A robot's first axis turns a little more than a full circle, so its end stop is a loose steel puck that the turning column pushes along a short straight path on the base. The puck is 50 mm across and 18.75 mm high and travels 142 mm; at each end it meets a polyurethane pad 10 mm thick. This part guides the puck, holds the pads and takes the stop's force of 27 kN along the path. A cover lies on top, and four M12 screws pass through both into the base, 122 mm either side of the middle, 10 mm to one side of the path's centreline and 14 mm to the other. Sixty a year.

A frame of plate does all of it. S355 stock of 19.05 mm is 0.3 mm thicker than the puck, so the puck runs free under the cover without a machined pocket. That holds only for plate near its nominal size: rolled plate may be some 0.6 mm thinner, and the cover would then clamp the puck. Measure the plate before it is cut, and use none under 18.9 mm, which still leaves the puck 0.15 mm.

The slot is cut right through: 212 mm long for travel, puck and both pads, and 50.6 mm wide, which leaves the puck 0.6 mm. The outside is 280 × 72 mm.

The 27 kN goes into the end of the slot and from there into the screws. Four M12 at about 60 kN each hold some 36 kN by friction. If the screws at the far end had to take it all, the two side strips, 10.7 mm wide, would see 66 MPa. The ends are 34 mm long because the 13.5 mm screw holes lie in them. Zinc plating keeps the sliding faces from rusting.

CAD program (build123d, mm):

```python
"""Drag track."""

from functools import cache
from build123d import *

CLEARANCE = {3: 3.4, 4: 4.5, 5: 5.5, 6: 6.6, 8: 9, 10: 11, 12: 13.5, 16: 17.5, 20: 22, 24: 25}
PLATE_19 = 19.05
ON_FLOOR = (Align.CENTER, Align.CENTER, Align.MIN)


def grid_of(xs, ys, z=0):
    return [Pos(x, y, z) for x in xs for y in ys]


def both(size, about=0):
    return (about - size / 2, about + size / 2)


def on(frames, places):
    """Each of the places in each of the frames."""
    return [frame * place for frame in (frames if isinstance(frames, list) else [frames]) for place in (places if isinstance(places, list) else [places])]


def lifted(places, height):
    return on(places, Pos(Z=height))


def rod(places, diameter, z0, z1, mode=Mode.ADD):
    with Locations(*lifted(places, min(z0, z1))):
        Cylinder(diameter / 2, abs(z1 - z0), align=ON_FLOOR, mode=mode)


def outline(points, plane=Plane.XY):
    """A sketch through corners (x, y) or (x, y, radius)."""
    area = sum(a[0] * b[1] - a[1] * b[0] for a, b in zip(points, [*points[1:], points[0]]))
    with BuildSketch(plane) as sketch:
        Polygon(*(p[:2] for p in points[:: 1 if area > 0 else -1]), align=None)
        for x, y, radius in (p for p in points if len(p) == 3):
            fillet(sketch.vertices().sort_by_distance((x, y, 0))[0], radius)
    return sketch.sketch


def rectangle(xs, ys, radius=0):
    (x0, x1), (y0, y1) = sorted(xs), sorted(ys)
    return [(x, y, radius) if radius else (x, y) for x, y in ((x0, y0), (x1, y0), (x1, y1), (x0, y1))]


def slab(points, z0, z1, plane=Plane.XY, mode=Mode.ADD, taper=0):
    """An outline in that plane, extruded from z0 to z1."""
    extrude(outline(points, plane.offset(z0)), z1 - z0, taper=taper, mode=mode)


def drilled(places, diameter, depth):
    """Plain holes of that depth."""
    rod(places, diameter, -depth, 0, Mode.SUBTRACT)


def cleared(places, thread, depth):
    drilled(places, CLEARANCE[thread], depth)


DRAG_TRAVEL = 142
PUCK_D = 50
DRAG_BUFFER = 10
DRAG_PLATE = (280, 72)
DRAG_SCREWS = grid_of(both(244), (-10, 14))


@cache
def make_drag_plate(thick, slot):
    """The puck's track, or the cover that keeps it in."""
    with BuildPart() as plate:
        slab(rectangle(both(DRAG_PLATE[0]), both(DRAG_PLATE[1]), 8), 0, thick)
        slab(rectangle(both(slot[0]), both(slot[1]), slot[2]), 0, thick, mode=Mode.SUBTRACT)
        cleared(lifted(DRAG_SCREWS, thick), 12, thick)
    return plate.part


PUCK_SLOT = (DRAG_TRAVEL + PUCK_D + 2 * DRAG_BUFFER, PUCK_D + 0.6, 3)

result = make_drag_plate(PLATE_19, PUCK_SLOT)
```
